A toothed belt drives the input shaft of a robot's shoulder reducer at the motor's own speed, up to 5,400 rpm, with 2.6 N m at starts. The shaft is 14 mm across and stands 14.5 mm out of its shoulder, with a 5 mm key that rises 2 mm above it. The belt has HTD teeth of 5 mm pitch, is 12 mm wide and runs from 0.5 to 12.5 mm off the shoulder; the motor's pulley, 117.5 mm away, has 24 teeth and guides the belt's inner edge only. The drive reverses constantly under a closed cover, and 100 a year are needed.

Equal speed means 24 teeth here too, on a pitch diameter of 38.2 mm. The belt pulls with 2.6 / 0.0191 = 136 N, light work for 7075. I turn the blank, mill the teeth and broach the keyway; 100 a year don't call for special tooling.

The stub is only 14.5 mm long and the belt takes nearly all of it, so there is no room for a hub. The toothed part is 13 mm wide, which gives the belt 0.5 mm on each side, and a 1.5 mm flange fills the rest. The flange sits at the outer end, because the motor's pulley already guides the inner edge.

The set screw therefore goes through the teeth, in the floor of a groove and straight over the key. There are 7 mm of metal there, so an M4 screw 5 mm long ends 2 mm below the groove and never touches the belt.

The model, in CadQuery:

```python
"""J2 pulley. z = 0 is the flange's outer face, level with the shaft's tip; the shaft's shoulder lies at z = 14.5."""

import math
import cadquery as cq

# HTD5 tooth
pitch, cord, depth, groove, tip = 5, 0.57, 2.2, 1.6, 0.7
width, flange, rise = 12, 1.5, 3
set_screw = 4
BELT_PLAY = 0.5  # beside the belt
teeth = 24
shaft, key = 14, 5

pitch_d = teeth * pitch / math.pi
tip_r = round(pitch_d / 2 - cord, 2)
top = flange + width + 2 * BELT_PLAY
bore = shaft / 2
key_top = shaft / 2 + 0.4 * key
set_screw_z = (flange + top) / 2


def polar(radius, angle, centre=(0, 0)):
    return (centre[0] + radius * math.cos(math.radians(angle)), centre[1] + radius * math.sin(math.radians(angle)))


def outline(circles, z=0.0):
    """The closed line of arcs and tangents that runs anticlockwise round a chain of circles."""
    pairs = zip(circles, circles[1:] + circles[:1])
    normals = [
        math.degrees(math.atan2(by - ay, bx - ax) - math.acos((p - q) / math.hypot(bx - ax, by - ay)))
        for (ax, ay, p), (bx, by, q) in pairs
    ]
    x, y, r = circles[-1]
    line = cq.Workplane("XY", origin=(0, 0, z)).moveTo(*polar(r, normals[-1], (x, y)))
    for (x, y, r), before, after in zip(circles, normals[-1:] + normals, normals):
        sweep = (after - before) % 360 if r > 0 else -((before - after) % 360)
        line = line.lineTo(*polar(r, before, (x, y))).threePointArc(
            polar(r, before + sweep / 2, (x, y)), polar(r, after, (x, y))
        )
    return line.wire()


def teeth_of():
    """Round grooves and round tips, in turn."""
    step = 360 / teeth
    return [
        c
        for k in range(teeth)
        for c in (
            (*polar(tip_r - depth + groove, k * step), -groove),
            (*polar(tip_r - tip, (k + 0.5) * step), tip),
        )
    ]


piece = cq.Workplane("XY").circle(tip_r + rise).extrude(flange)
piece = piece.union(outline(teeth_of(), flange).extrude(top - flange))

shaft_hole = (
    cq.Workplane("XZ")
    .polyline([(0, 0), (bore + 0.3, 0), (bore, 0.3), (bore, top - 0.3), (bore + 0.3, top), (0, top)])
    .close()
    .revolve(360, (0, 0), (0, 1))
)
keyway = cq.Workplane("XY").box(key_top + 0.15, key, 3 * top, centered=(False, True, True))
screw_hole = (
    cq.Workplane("YZ")
    .workplane(offset=bore)
    .center(0, set_screw_z)
    .circle(set_screw / 2)
    .extrude(tip_r)
)

result = piece.cut(shaft_hole).cut(keyway).cut(screw_hole)
```
